- Insulating body of a 20-way board socket; guides a plug-in card and holds its contacts. 2,000,000 a year.
- Datum, mm: board face z = 0, hole line y = 0; card enters from -y.
- Board: 1.55 holes at x = ±4.8; 1.0 thick, nothing below it.
- Card 9.2 x 1.0 ±0.1. Slot 9.40 ±0.05 wide, 1.35 high at most, floor z = 2.75, end beyond y = 2.2.
- Contacts 0.2 thick, pitch 0.8, held by an arm 0.40 high, 0.42 and 0.46 at the two barbs on its top, feet at z = 0.
- Front ten: x = -3.4 to 3.8, arms y = -3.2 to -1.2 from z = 0.90; springs dip to z = 2.2.
- Rear ten: x = -3.8 to 3.4, arms y = 1.2 to 3.2 from z = 1.30; springs stay below z = 4.55, except tips reaching 4.65 near y = -1.5.
- Push-out load 0.7 N a contact.
- Space 11.2 wide, 5.4 high; lifted by 4 mm vacuum nozzle.
- Reflow 260 °C; V-0.

Reflow at 260 °C and ribs of about 0.5 between contacts point to injection-moulded PPS-GF40. All contact channels open straight to the front or rear, so two slides form them.

The slot is 1.15 high, which clears the thickest card by 0.05 and keeps a thin one near both rows. It has a 0.5 lead-in all round. Blind pockets 0.38 high grip the 0.40 arms, whose barbs bite 0.04 and 0.08 into the roof; the pockets' floors and roofs are parallel and only the sides are drafted.

The roof over the rear springs is 0.65 thick. Only the tips need more height, so blades through ten front slits cut local reliefs 0.2 deep. The slits leave teeth about 0.5 thick, and a bar 0.8 long ties them together and feeds them. Behind the slits, about 5.3 of flat roof takes the nozzle.

A round peg locates the body and a diamond peg sets its angle; both enter the board by 0.8. The rails stand 0.1 clear, so the solder feet seat first.

The model, in CadQuery:

```python
"""Housing."""

from math import radians, tan
import cadquery as cq

WIDTH, HEIGHT = 11.0, 5.2  # the width is at half height
FRONT, FACE, REAR = -4.0, -3.7, 3.7  # corner blocks and roof lips, mouth, rear face
DRAFT, BLADE_DRAFT = 0.5, 0.25  # the polished core blades take less, so that the ribs stay full
SLOPE, BLADE_SLOPE = tan(radians(DRAFT)), tan(radians(BLADE_DRAFT))
RAIL_Z = 0.1  # the rails stand clear, so that the feet seat on their pads
STEP_Y, STEP_Z = 0.1, 0.25  # the rails step up at the pegs
BLOCK_Z, BLOCK_CHAMFER = 2.1, 0.1
BEVEL_Y, LIP_Z, LIP_H, TOOTH_Z = -3.3, 4.6, 0.15, 4.8
HEEL_Z, HEEL_SETBACK = 1.3, 0.15  # sloping foot of the rear face
BELLY_Z, RECESS_Y, RECESS_Z = 0.3, 0.0, 0.9  # underside between the rails
SLOT_W, SLOT_H, FLOOR_Z, LEAD_IN = 9.4, 1.15, 2.75, 0.5  # a low slot keeps a thin card on both rows
SLOT_Z = FLOOR_Z + SLOT_H / 2
GUIDE_Y, SLOT_END = -0.3, 2.5  # the straight part that guides the card's nose; drafted before it
PEG_SPACING, PEG_D, PEG_L, PEG_CHAMFER = 9.6, 1.4, 0.9, 0.25
DIAMOND_W = 0.9  # left peg
BOARD_Z = PEG_L - RAIL_Z  # the board's face above the peg tips
COUNT, PITCH, ROW_OFFSET = 10, 0.8, 0.4
ROW_SPAN = (COUNT - 1) * PITCH
LOWER_X = [-ROW_SPAN / 2 + ROW_OFFSET / 2 + i * PITCH for i in range(COUNT)]
UPPER_X = [x - ROW_OFFSET for x in LOWER_X]
CHANNEL_W, SLIT_W, SLIT_END = 0.25, 0.3, -1.6
RIB_R, RIB_SHOULDER_R = 0.2, 0.5  # the ribs' noses, across and over into the lead-in
BLOCK_GAP = 0.25  # from an end contact's middle to its corner block
BAY_X, BAY_W = ROW_OFFSET / 2, ROW_SPAN + 2 * BLOCK_GAP
RECESS_W = BAY_W + ROW_OFFSET
RELIEF_Z, RELIEF_END, SHELF_CHAMFER = 1.95, 0.55, 0.3  # room under the lower beam
WINDOW_Z, CHANNEL_Z = 3.3, 4.55  # way in for the upper beam; it leaves half the roof's depth
TIP_ROOM_END, TIP_ROOM_Z = -0.9, 4.75  # room for the upper beam's rising tip
TIE_FRONT, TIE_REAR = -3.0, -2.2  # a bar low in the roof slits ties the thin teeth and feeds them
POCKET_W, POCKET_L, POCKET_CHAMFER = 0.22, 2.15, 0.1  # the width is at the blind end
SEAT = 3.2
ANCHOR_H = 0.4
ANCHOR_PRESS = 0.02
ANCHOR_DROP = 0.15  # from the carrier stub on the contact's upright down to the underside of its arm
POCKET_H = ANCHOR_H - ANCHOR_PRESS
LOWER_STUB_Z = 1.05
UPPER_STUB_Z = 1.45


def half_width(width, blind_y, y):
    """Half the width at y of a drafted room that is width wide at its blind end."""
    return width / 2 + abs(y - blind_y) * BLADE_SLOPE


def contact_room(section, plan):
    """What a core blade leaves: a side section of (y, z), cut to a plan of (half width, y)."""
    outline = plan + [(-x, y) for x, y in plan[::-1]]
    return (
        cq.Workplane("YZ").polyline(section).close().extrude(PITCH / 2, both=True)
        .intersect(cq.Workplane("XY").polyline(outline).close().extrude(HEIGHT))
    )


def channel(section, blind_y, mouth_y, width=CHANNEL_W):
    """Room for one contact, drafted toward its mouth."""
    return contact_room(section, [(half_width(width, blind_y, y), y) for y in (blind_y, mouth_y)])


def pocket(side, stub_z, channel_end):
    """Blind pocket for an anchor arm, at the front (side -1) or rear (1).

    Floor and roof grip and are parallel, the sides are drafted, and a lead-in runs out to the channel's walls.
    """
    seat, throat, end = side * SEAT, side * (SEAT - POCKET_CHAMFER), side * (SEAT - POCKET_L)
    floor = stub_z - ANCHOR_DROP
    roof = floor + POCKET_H
    section = [(seat, floor - POCKET_CHAMFER), (seat, roof + POCKET_CHAMFER), (throat, roof),
               (end, roof), (end, floor), (throat, floor)]
    plan = [(POCKET_W / 2, end), (half_width(POCKET_W, end, throat), throat),
            (half_width(CHANNEL_W, channel_end, seat), seat)]
    return contact_room(section, plan)


def in_row(room, xs):
    """The same room at each x of a row."""
    return (
        cq.Workplane("XY").pushPoints([(x, 0) for x in xs])
        .eachpoint(lambda loc: room.val().moved(loc))
    )


def card_slot():
    """Room for the paddle card, with a lead-in all round."""
    drafted_l = GUIDE_Y - FACE - LEAD_IN
    throat_w, throat_h = SLOT_W + 2 * drafted_l * SLOPE, SLOT_H + 2 * drafted_l * SLOPE
    guide = (
        cq.Workplane("XZ", origin=(0, SLOT_END, SLOT_Z))
        .rect(SLOT_W, SLOT_H)
        .extrude(SLOT_END - GUIDE_Y)
    )
    drafted = (
        cq.Workplane("XZ", origin=(0, GUIDE_Y, SLOT_Z))
        .rect(SLOT_W, SLOT_H)
        .workplane(offset=drafted_l)
        .rect(throat_w, throat_h)
        .loft(ruled=True)
    )
    lead_in = (
        cq.Workplane("XZ", origin=(0, FACE + LEAD_IN, SLOT_Z))
        .rect(throat_w, throat_h)
        .workplane(offset=LEAD_IN)
        .rect(throat_w + 2 * LEAD_IN, throat_h + 2 * LEAD_IN)
        .loft(ruled=True)
    )
    return guide.union(drafted).union(lead_in)


def nose_edges(housing):
    """The edges of the nine ribs' noses and lead-in slopes."""
    return housing.edges(cq.selectors.BoxSelector(
        (LOWER_X[0], FRONT, LOWER_STUB_Z),
        (LOWER_X[-1], FACE + LEAD_IN - RIB_R / 2, FLOOR_Z)))


brow_z = SLOT_Z + SLOT_H / 2 + (GUIDE_Y - FACE - LEAD_IN) * SLOPE + LEAD_IN

# Body: corner blocks, stepped rails, overhanging lip and bevelled roof
foot_x, roof_x = WIDTH / 2 + HEIGHT / 2 * SLOPE, WIDTH / 2 - HEIGHT / 2 * SLOPE
drafted_sides = (
    cq.Workplane("XZ")
    .polyline([(-foot_x, 0), (foot_x, 0), (roof_x, HEIGHT), (-roof_x, HEIGHT)]).close()
    .extrude(HEIGHT, both=True)
)
housing = (
    cq.Workplane("YZ")
    .polyline([(FRONT, RAIL_Z), (STEP_Y, RAIL_Z), (STEP_Y, STEP_Z), (REAR - HEEL_SETBACK, STEP_Z), (REAR, HEEL_Z),
               (REAR - (HEIGHT - HEEL_Z) * SLOPE, HEIGHT), (BEVEL_Y, HEIGHT), (FRONT, LIP_Z + LIP_H),
               (FRONT, LIP_Z), (FACE, brow_z), (FACE, BLOCK_Z), (FRONT + BLOCK_CHAMFER, BLOCK_Z),
               (FRONT, BLOCK_Z - BLOCK_CHAMFER)]).close()
    .extrude(WIDTH, both=True)
    .intersect(drafted_sides)
)

# Bay between the blocks; underside raised between the rails
bay = (
    cq.Workplane("YZ", origin=(BAY_X, 0, 0))
    .polyline([(FRONT, 0), (REAR, 0), (REAR, BELLY_Z), (FACE, BELLY_Z), (FACE, BLOCK_Z), (FRONT, BLOCK_Z)]).close()
    .extrude(BAY_W / 2, both=True)
)
recess = (
    cq.Workplane("XY", origin=(0, RECESS_Y, 0))
    .box(RECESS_W, REAR - RECESS_Y, RECESS_Z, centered=(True, False, False))
)
housing = housing.cut(bay).cut(recess)

# Blunt noses of the roof teeth
noses = (
    cq.Workplane("YZ", origin=(-BAY_X, 0, 0))
    .polyline([(FRONT, brow_z), (FACE, brow_z), (FACE, TOOTH_Z), (BEVEL_Y, HEIGHT), (FRONT, HEIGHT)]).close()
    .extrude(ROW_SPAN / 2, both=True)
)
housing = housing.cut(noses).cut(card_slot())

# Lower row: groove, spring relief, anchor pocket, and round rib noses
shelf_y = SHELF_CHAMFER - SEAT
shelf_z = RELIEF_Z - (RELIEF_END - shelf_y) * SLOPE
relief = channel([(FACE, 0), (-SEAT, 0), (-SEAT, shelf_z - SHELF_CHAMFER), (shelf_y, shelf_z),
                  (RELIEF_END, RELIEF_Z), (RELIEF_END, SLOT_Z), (FACE, SLOT_Z)], RELIEF_END, FACE)
anchor = pocket(-1, LOWER_STUB_Z, RELIEF_END)
housing = housing.cut(in_row(relief.union(anchor), LOWER_X))
housing = nose_edges(housing).edges("|X").fillet(RIB_SHOULDER_R)
housing = nose_edges(housing).edges("not |X").fillet(RIB_R)

# Upper row: roof slit over the tie bar; tip room, rear groove, spring channel and anchor pocket
slit = channel([(FRONT, SLOT_Z), (TIE_FRONT, SLOT_Z), (TIE_FRONT, CHANNEL_Z), (TIP_ROOM_END, CHANNEL_Z),
                (TIP_ROOM_END, TIP_ROOM_Z), (SLIT_END, TIP_ROOM_Z), (SLIT_END, HEIGHT), (FRONT, HEIGHT)],
               TIP_ROOM_END, FRONT, SLIT_W)
window = channel([(REAR, 0), (REAR, CHANNEL_Z + (REAR - TIP_ROOM_END) * BLADE_SLOPE), (TIP_ROOM_END, CHANNEL_Z),
                  (TIE_REAR, CHANNEL_Z), (TIE_REAR, WINDOW_Z), (SEAT, WINDOW_Z), (SEAT, 0)], TIE_REAR, REAR)
anchor = pocket(1, UPPER_STUB_Z, TIE_REAR)
housing = housing.cut(in_row(slit.union(window).union(anchor), UPPER_X))

# Round and diamond pegs with tapered tips
round_peg = (
    cq.Workplane("XY", origin=(PEG_SPACING / 2, 0, -BOARD_Z))
    .circle(PEG_D / 2)
    .extrude(BOARD_Z + STEP_Z)
)
diamond_peg = (
    cq.Workplane("XY", origin=(-PEG_SPACING / 2, 0, -BOARD_Z))
    .polyline([(DIAMOND_W / 2, 0), (0, PEG_D / 2), (-DIAMOND_W / 2, 0), (0, -PEG_D / 2)]).close()
    .extrude(BOARD_Z + STEP_Z)
)
housing = housing.union(round_peg).union(diamond_peg).edges("<Z").chamfer(PEG_CHAMFER)

result = housing
```
